Closes the thumb-side swinging arm of a hand mobiliser on the face toward the hand.

- Datum: joint face z = 0, knuckle axis at the origin, x along the arm, z toward the hand.
- Arm: 40 mm boss at the origin, 20 mm shank, 24 mm boss at x = 55.
- Four 3 mm gear pins at x = 10, 20, 30 and 40 stand 1.35 mm proud, 0.3 mm of it chamfer, each pressing sideways with up to 415 N. Pins and holes each lie within 0.03 mm zones.
- A 6 mm washer and screw head at the origin stand 2.45 mm proud.
- A bush of 10 mm sits at x = 55.
- Threads below: M2.5 at 10.5 mm radius (60°, 180°, 300°); M2 at (34.5, ±7). A 2 mm setting pin enters at (0, -17).
- A lever 13 mm wide turns about x = 55, from z = 2.7 to 7.7. It has a 24 mm boss there, which it joins with neck radii of 3.5 mm. It works to -124° from x and must be stopped just beyond, against 4 N m.
- The hand needs smooth surfaces; 13 mm is free toward it.
- 200 a year.

The cover locates pins, carries a bush and stops a lever, so I mill it as one piece from 6061-T6 and anodise it.

The plate is 2 mm thick. Its pin sockets are 1.4 mm deep and 3.06 mm wide; the extra 0.06 mm takes up both position zones. Each pin bears on 1.05 mm of its length here and presses with 415 / (3 × 1.05) = 132 MPa at most; 6061-T6 yields at about 275 MPa. Sockets and bush seat are bored in one set-up.

Over the large boss a coned disc adds 2 mm. It makes room for an 8 mm recess, 3 mm deep, over the central screw. All five screws are countersunk, so nothing catches the hand.

The stop is a block 5.5 mm high, milled in one with the plate. Its flank follows the lever's edge at -125°, but the lever's neck meets the flank's inner corner first, at -124.4°, which is still past its working end. There the push passes 8.9 mm from the lever's axis, so the block takes 4000 / 8.9 = 450 N. Its far side leans by 30°, the angle of a chamfer mill.

The model, in CadQuery:

```python
"""Upper swing cover."""

import math
import cadquery as cq

SWING_ANGLE = 11
LEVER_ANGLE = 105
LOST_MOTION = 3  # degrees of the arm about the knuckle axis, each way under load: backlash, play and wind-up of both gear trains
EXTENSION = 57 + LOST_MOTION
OVERRUN = 2  # from the electronic limits to the hard stops
CLEAR = {1.6: 1.8, 2: 2.4, 2.5: 2.9, 3: 3.4}  # ISO 273 holes
SUNK = 2.24  # ISO 10642 head over thread
MODULE = 0.5
IDLER_TEETH = 20
SUN_TEETH, OUTPUT_TEETH = 20, 40
IDLERS = 4  # in each arm; an even number curls the lever the same way as the arm
SWING_TRAIN = [SUN_TEETH, *[IDLER_TEETH] * IDLERS, OUTPUT_TEETH]
SWING_CENTRES = [MODULE * (sum(SWING_TRAIN[:k]) + sum(SWING_TRAIN[1:k + 1])) / 2 for k in range(len(SWING_TRAIN))]
SWING_LENGTH = SWING_CENTRES[-1]  # 55
IDLER_PIN_D = 3
COVER_SOCKET = 1.4
POSITION = 0.03  # zone of the holes for idler pins and dowels, which each piece gets in one set-up on the mill
PATTERN_PLAY = 2 * POSITION  # one piece sets a row of pins; the holes of the piece that goes over them are wider by both zones
PIN_SOCKET_D = IDLER_PIN_D + PATTERN_PLAY  # in side case and swing cover
RIG_D = 2
RIG_R = 17
BOSS_D = 40
SWING_W, SMALL_BOSS_D = 20, 24
NECK_R = 3.5
COVER_T = 2
DISC_T = 2
HUB_SCREW_R, HUB_SCREW_ANGLES = 10.5, (60, 180, 300)
COVER_SCREWS = [(34.5, 7), (34.5, -7)]
SCREW_ROOM_D = 8
SCREW_ROOM = 3
BUSH_D = 10
LEVER_W = 13
RAMP_FOOT, RAMP_H, RAMP_EDGE = 37.2, 5.5, 6  # stop block on the swing cover
RAMP_ANGLE = 30  # that of a chamfer mill


def polar(r, angle):
    return r * math.cos(math.radians(angle)), r * math.sin(math.radians(angle))


def arm_plate(length, width, end_d, thickness):
    """The large boss on the knuckle axis, a shank and a round end."""
    return (
        cq.Workplane("XY")
        .circle(BOSS_D / 2)
        .extrude(thickness)
        .union(cq.Workplane("XY").box(length, width, thickness, centered=(False, True, False)))
        .union(cq.Workplane("XY", origin=(length, 0, 0)).circle(end_d / 2).extrude(thickness))
        .edges("|Z")
        .filter(lambda e: abs(abs(e.Center().y) - width / 2) < 0.01 and e.Center().x < length - 1)
        .fillet(NECK_R)
    )


hand = -1

stop = LEVER_ANGLE - SWING_ANGLE + (EXTENSION + OVERRUN) * SUN_TEETH / OUTPUT_TEETH

ramp_end = SWING_LENGTH - LEVER_W / 2
ramp_top = COVER_T + RAMP_H
lever_axis = cq.Workplane("XY", origin=(SWING_LENGTH, 0, COVER_T))
ramp = (
    cq.Workplane("XZ", origin=(0, -hand * SWING_W / 2, 0))
    .polyline([
        (RAMP_FOOT, COVER_T),
        (ramp_end, COVER_T),
        (ramp_end, ramp_top),
        (RAMP_FOOT + RAMP_H * math.tan(math.radians(RAMP_ANGLE)), ramp_top),
    ])
    .close()
    .extrude(-hand * (RAMP_EDGE + SWING_W / 2))
    .cut(lever_axis.circle(SMALL_BOSS_D / 2 + 0.8).extrude(RAMP_H))
    .cut(lever_axis.rect(SWING_W - 3, BOSS_D).extrude(RAMP_H))
    .cut(lever_axis.transformed(rotate=(0, 0, hand * stop)).rect(BOSS_D, LEVER_W).extrude(RAMP_H))
)

disc = cq.Solid.makeCone(BOSS_D / 2, BOSS_D / 2 - DISC_T, DISC_T, pnt=cq.Vector(0, 0, COVER_T))

cover = (
    arm_plate(SWING_LENGTH, SWING_W, SMALL_BOSS_D, COVER_T)
    .union(ramp)
    .union(disc)
    .cut(cq.Workplane("XY").circle(SCREW_ROOM_D / 2).extrude(SCREW_ROOM))  # room for the central screw and its washer
    .cut(
        cq.Workplane("XY")
        .pushPoints([(x, 0) for x in SWING_CENTRES[1:-1]])
        .circle(PIN_SOCKET_D / 2)
        .extrude(COVER_SOCKET)
    )
)

disc_top = cq.Workplane("XY", origin=(0, 0, COVER_T + DISC_T))
cover = (
    cover.copyWorkplane(disc_top)
    .pushPoints([(SWING_LENGTH, 0)])
    .hole(BUSH_D)
    .copyWorkplane(disc_top)
    .pushPoints([(0, hand * RIG_R)])
    .hole(RIG_D)
    .copyWorkplane(disc_top)
    .pushPoints([polar(HUB_SCREW_R, a) for a in HUB_SCREW_ANGLES])
    .cskHole(CLEAR[2.5], SUNK * 2.5, 90)
    .copyWorkplane(cq.Workplane("XY", origin=(0, 0, COVER_T)))
    .pushPoints(COVER_SCREWS)
    .cskHole(CLEAR[2], SUNK * 2, 90)
)

result = cover
```
